A spiral bevel is wanted that takes the drive round a right angle at equal speed. All stations lie on its own axis, from the crossing with the input axis.

Its mate has 20 teeth, module 2.5, 20° pressure angle and a left-hand 20° spiral, with teeth on the pitch cone from 17 to 25. The gear turns in a Ø56 bore. From 30 to 44 a ball bearing, 35 × 62 × 14, carries it and takes its thrust. The shaft through it is Ø16.03 from 19.5 on, with a key 5 mm wide and 28 long that starts at 17 and stands 2 mm out; a shaft shoulder waits at 48. Ahead of 48 a carrier with a Ø37 bore turns at another speed.

Worst torque is 32 N·m in both senses: 1,520 N on the teeth and up to 810 N of thrust away from the crossing. Speed 3,500 rpm, in grease. 1,200 a year.

Equal speed means 20 teeth again, of the opposite hand. The gear is turned from 31CrMoV9, its keyway broached and its teeth milled on five axes, then nitrided. Without a quench it hardly warps, so the flanks can be cut to final size. They are crowned by 0.01 mm, which keeps contact off the tooth ends when the shafts bend.

The crown measures Ø53 and clears the bore by 1.5 mm. Directly behind the teeth a flat shoulder at 30 passes the 810 N to the inner ring. The hub is the bearing's journal, so the bearing sits as near the teeth as it can. A circlip groove keeps the ring on.

The Ø16 bore is 0.03 mm tight on the shaft. If the key worked alone it would see 32/0.008/(2 × 23) = 87 MPa. Between keyway and tooth root about 4 mm remains at the small end, the weakest place in the rim.

The model, in FreeCAD:

```python
"""Driven bevel."""

import FreeCAD as App
import Part
from FreeCAD import Vector
from math import acos, asin, atan, cos, dist, log, pi, radians, sin, tan

EDGE = 0.5
LEAD = 1
SEAT_R = 0.4  # inside corners of the gears
K5 = 0.01
B6007 = (35, 62, 14)
CLIP35 = (35, 33, 1.5, 1.6)
UNDERCUT, UNDERCUT_W = 0.5, 1.5  # run-out of the grinding wheel
PRESSURE = 20
BEVEL_M, BEVEL_Z, BEVEL_PLAY = 2.5, 20, 0.05
SPIRAL = 20  # under 21 degrees the thrust parts the gears in both senses of turning
CROWNING = 0.01  # each flank falls away by this at toe, heel and tip
ADDENDUM, DEDENDUM, TOE, HEEL = 0.85 * BEVEL_M, 1.15 * BEVEL_M, 17, 28
BEVEL_BORE = 16
KEY_W = 5
HUB_KEYWAY = BEVEL_BORE / 2 + 2.3
CONE, BEVEL_R = pi / 4, BEVEL_M * BEVEL_Z / 2
CONE_L = BEVEL_R / sin(CONE)
FIXED_AT = 30
HUB_END = 48
FIXED_END = FIXED_AT + B6007[2]
FIXED_D = B6007[0] + K5


def polar(r, angle):
    return r * cos(angle), r * sin(angle)


def contour(*corners):
    """Half section of a turned piece, up the outside and down the inside: (diameter, z[, chamfer])."""
    points = []
    for k, (d, z, *size) in enumerate(corners):
        if not size:
            points.append((d, z))
            continue
        for d2, z2, *_ in (corners[k - 1], corners[(k + 1) % len(corners)]):
            share = size[0] / dist((d / 2, z), (d2 / 2, z2))
            points.append((d + (d2 - d) * share, z + (z2 - z) * share))
    return points


def half_section(points):
    corners = [Vector(d / 2, 0, z) for d, z in points]
    return Part.Face(Part.makePolygon(corners + corners[:1]))


def journal(clip, shoulder, end):
    """Corners of a bearing journal, from the undercut at its shoulder to the far flank of its circlip's groove."""
    seat, groove, _, width = clip
    way = 1 if end > shoulder else -1
    start, stop = shoulder + way * UNDERCUT_W, end - way * width
    return [(seat - UNDERCUT, shoulder), (seat - UNDERCUT, start), (seat + K5, start),
            (seat + K5, stop), (groove, stop), (groove, end), (seat + K5, end)][::way]


CROWN_D, CROWN_AT = 2 * (BEVEL_R + ADDENDUM * cos(CONE)), BEVEL_R - ADDENDUM * sin(CONE)
HEEL_D = 2 * (2 * BEVEL_R - HEEL)
BEVEL_CONES = [(CROWN_D * TOE / CROWN_AT, TOE), (CROWN_D, CROWN_AT), (HEEL_D, HEEL)]


def bevel_gap(z, hand):
    """Points round a tooth gap in the plane z: crowned spherical involutes and a round root, on a logarithmic spiral."""
    base = asin(sin(CONE) * cos(atan(tan(radians(PRESSURE)) / cos(radians(SPIRAL)))))
    working, clearance = atan(ADDENDUM / CONE_L), (DEDENDUM - ADDENDUM) / CONE_L
    twist = hand * tan(radians(SPIRAL)) / sin(CONE)

    def involute(cone):
        return acos(cos(cone) / cos(base)) / sin(base) - acos(tan(base) / tan(cone))

    def ease(cone):
        along = (2 * z * cos(CONE) / cos(cone) - BEVEL_R - TOE) / (BEVEL_R - TOE)
        return CROWNING * (along ** 2 + max(0, (cone - CONE) / working) ** 2) / (z * tan(cone))

    cones = [CONE + working * k for k in (-1, -0.8, -0.4, 0, 0.6, 1.2)]
    side = [(c, pi / 2 / BEVEL_Z + BEVEL_PLAY / 4 / BEVEL_R + involute(c) - involute(CONE) + ease(c)) for c in cones]
    side = [(cones[0] - 0.7 * clearance, 0.65 * side[0][1])] + side
    gap = [(c, -half) for c, half in side[::-1]] + [(cones[0] - clearance, 0)] + side
    return [polar(z * tan(c), half + twist * log(z / cos(c) / CONE_L)) for c, half in gap]


def tooth_gap(hand):
    sections = []
    for z in range(TOE - 1, HEEL + 1, 2):
        points = [Vector(x, y, z) for x, y in bevel_gap(z, hand)]
        curve = Part.BSplineCurve()
        curve.interpolate(points)
        sections.append(Part.Wire([curve.toShape(), Part.makeLine(points[-1], points[0])]))
    return Part.makeLoft(sections, True, False, False, 8)


HUB_CLIP = FIXED_END + CLIP35[2]
DRIVEN_BEVEL = contour(*BEVEL_CONES, (HEEL_D, FIXED_AT), *journal(CLIP35, FIXED_AT, HUB_CLIP), (FIXED_D, HUB_END, EDGE),
                       (BEVEL_BORE, HUB_END, LEAD), (BEVEL_BORE, TOE, EDGE))

bevel = half_section(DRIVEN_BEVEL).revolve(Vector(0, 0, 0), Vector(0, 0, 1), 360)

gap = tooth_gap(1)
bevel = bevel.cut([gap.rotated(Vector(0, 0, 0), Vector(0, 0, 1), (90 + 360 * k) / BEVEL_Z) for k in range(BEVEL_Z)])

keyway = Part.makeBox(HUB_KEYWAY, KEY_W, HUB_END, Vector(0, -KEY_W / 2, 0))
keyway = keyway.makeFillet(SEAT_R, [e for e in keyway.Edges if e.Length > HUB_END / 2])
bevel = bevel.cut(keyway)

result = bevel
Part.show(result)
```
